- Back plate for the switchgear of a vacuum coater, behind the cabinet's front door. 30 a year.
- Datum: midway between the two left fixing screws; x to the right, y up.
- Two steel uprights behind it have M6 threads at x 0 and 225.5, y ±250. The left upright's outer edge is at x −20.
- Top-hat rails: 400 mm long at y 0 and −186, centred on x −25; 150 mm long at y 186, centred on x −150.
- Wiring ducts 40 mm wide: four of 400 mm at y ±93 and ±279, centred on x −25; two upright ones of 600 mm at x −245 and 195.
- Rails and ducts take M4 screws 40 mm from each end.
- Circuit board 240 × 110 mm centred at (50, 186), on six M3 standoffs pressed into 4.2 mm holes. They stand 5 mm in from the board's edges, at its corners and midway along its long sides.
- It goes in past a frame post at x 245.5.
- Earth terminals bond the plate through their rail.
- Loads: 6.5 kg of equipment; a 50 N push at the left edge.

The switchgear is mounted on the bench and goes into the cabinet on this one plate. It is 3 mm galvanised sheet, laser-cut and tapped. It stays unpainted, because paint would insulate the plate from the rail that earths it.

- **510 × 600 mm:** the height is that of the upright ducts. On the left the plate ends 5 mm past the duct. On the right it runs on to x 240, so that the fixing screws lie beside the duct and can be reached; 5.5 mm remain to the post.
- **3 mm thick:** the plate overhangs the left upright by 250 mm. A 50 N push at the edge bends it about 50 × 250³ / (3 × 210,000 × 600 × 3³ / 12) = 0.9 mm.
- **M4 threads in the sheet:** rails and ducts are screwed on from the front without nuts.
- **Four 6.6 mm holes:** clearance for the M6 screws into the uprights.

The model, in build123d:

```python
"""Control plate. The origin is on its front face, 70 mm to the right of the brief's datum."""

import math
from build123d import *

CLEAR = {3: 3.4, 4: 4.5, 5: 5.5, 6: 6.6, 8: 9, 10: 11}
STANDOFF_HOLE = 4.2
CAB_W = 787
SKIN = 1.5
TUBE = 40
POST_X = (SKIN + TUBE / 2, CAB_W - SKIN - TUBE / 2)
MID_RAIL_X = 460
ANGLE = 40
UPRIGHT_X = (MID_RAIL_X + TUBE / 2, POST_X[1] - TUBE / 2)
BOARD_EDGE = 5
PANEL_AT, PANEL_X, PANEL_H, PANEL_T = (570, 465), (-340, 170), 600, 3
PANEL_SCREW_X = (UPRIGHT_X[0] + ANGLE / 2 - PANEL_AT[0], UPRIGHT_X[1] - ANGLE / 2 - PANEL_AT[0])
PANEL_SCREW_Y = 250
DIN_ROWS, DUCT_ROWS, ROW_X, ROW_L, SHORT_ROW_L = (186, 0, -186), (279, 93, -93, -279), -95, 400, 150
DUCT_W = 40
SHORT_ROW_X, DUCT_X = ROW_X - (ROW_L - SHORT_ROW_L) / 2, (ROW_X - (ROW_L + DUCT_W) / 2, ROW_X + (ROW_L + DUCT_W) / 2)
INTERLOCK_AT, INTERLOCK_BOARD, BOARD_SPAN = (-20, DIN_ROWS[0]), (240, 110), 150
ADD, CUT = Mode.ADD, Mode.SUBTRACT


def span(size, middle=0):
    return middle - size / 2, middle + size / 2


def corners(w, h, x=0, y=0):
    return [(x + i * w / 2, y + j * h / 2) for i, j in ((-1, -1), (1, -1), (1, 1), (-1, 1))]


def rounded(w, h, r, x=0, y=0):
    return [(*p, r) for p in corners(w, h, x, y)]


def pegs(d, points, a, b, plane=Plane.XY, mode=ADD):
    """Cylinders at points of the plane, from a to b along its normal."""
    with Locations(*[plane.location * Pos(u, v, (a + b) / 2) for u, v in points]):
        Cylinder(d / 2, abs(b - a), mode=mode)


def holes(d, points, a, b, plane=Plane.XY):
    pegs(d, points, a, b, plane, CUT)


def bent_line(points, radii, closed=False):
    """Straights through the points, each corner rounded to its radius."""
    points, knots = [Vector(*p) for p in points], []
    for k, (p, r) in enumerate(zip(points, radii)):
        if not r:
            knots.append((p, None, p))
            continue
        back, on = (points[k - 1] - p).normalized(), (points[(k + 1) % len(points)] - p).normalized()
        half = math.radians(back.get_angle(on)) / 2
        knots.append((p + back * (r / math.tan(half)), p + (back + on).normalized() * (r / math.sin(half) - r), p + on * (r / math.tan(half))))
    with BuildLine() as line:
        for k, (first, middle, last) in enumerate(knots):
            if middle is not None:
                ThreePointArc(first, middle, last)
            following = knots[(k + 1) % len(knots)][0]
            if (closed or k + 1 < len(knots)) and (following - last).length > 1e-6:
                Line(last, following)
    return line.wire()


def outline(points):
    """A face from corners (u, v) or (u, v, radius)."""
    return Face(bent_line([p[:2] for p in points], [p[2] if len(p) > 2 else 0 for p in points], closed=True))


def prism(points, a, b, plane=Plane.XY, mode=ADD):
    extrude(plane.offset(a) * outline(points), b - a, dir=plane.z_dir, mode=mode)


def fixing_holes(length, middle=0):
    return [(x, 0) for x in span(length - 80, middle)]


def board_holes(size, x=0, y=0):
    w, h = (side - 2 * BOARD_EDGE for side in size)
    return corners(w, h, x, y) + [(x, v) for v in span(h, y) if w > BOARD_SPAN]


RAIL_SCREWS = [(x, y) for y, middle, length in zip(DIN_ROWS, (SHORT_ROW_X, ROW_X, ROW_X), (SHORT_ROW_L, ROW_L, ROW_L)) for x, _ in fixing_holes(length, middle)]
DUCT_SCREWS = [(x, y) for y in DUCT_ROWS for x, _ in fixing_holes(ROW_L, ROW_X)] + [(x, y) for x in DUCT_X for y, _ in fixing_holes(PANEL_H)]

with BuildPart() as p:
    prism(rounded(PANEL_X[1] - PANEL_X[0], PANEL_H, 5, sum(PANEL_X) / 2), -PANEL_T, 0)
    holes(CLEAR[6], [(x, s * PANEL_SCREW_Y) for x in PANEL_SCREW_X for s in (-1, 1)], -PANEL_T, 0)
    holes(4, RAIL_SCREWS + DUCT_SCREWS, -PANEL_T, 0)
    holes(STANDOFF_HOLE, board_holes(INTERLOCK_BOARD, *INTERLOCK_AT), -PANEL_T, 0)

result = p.part
```
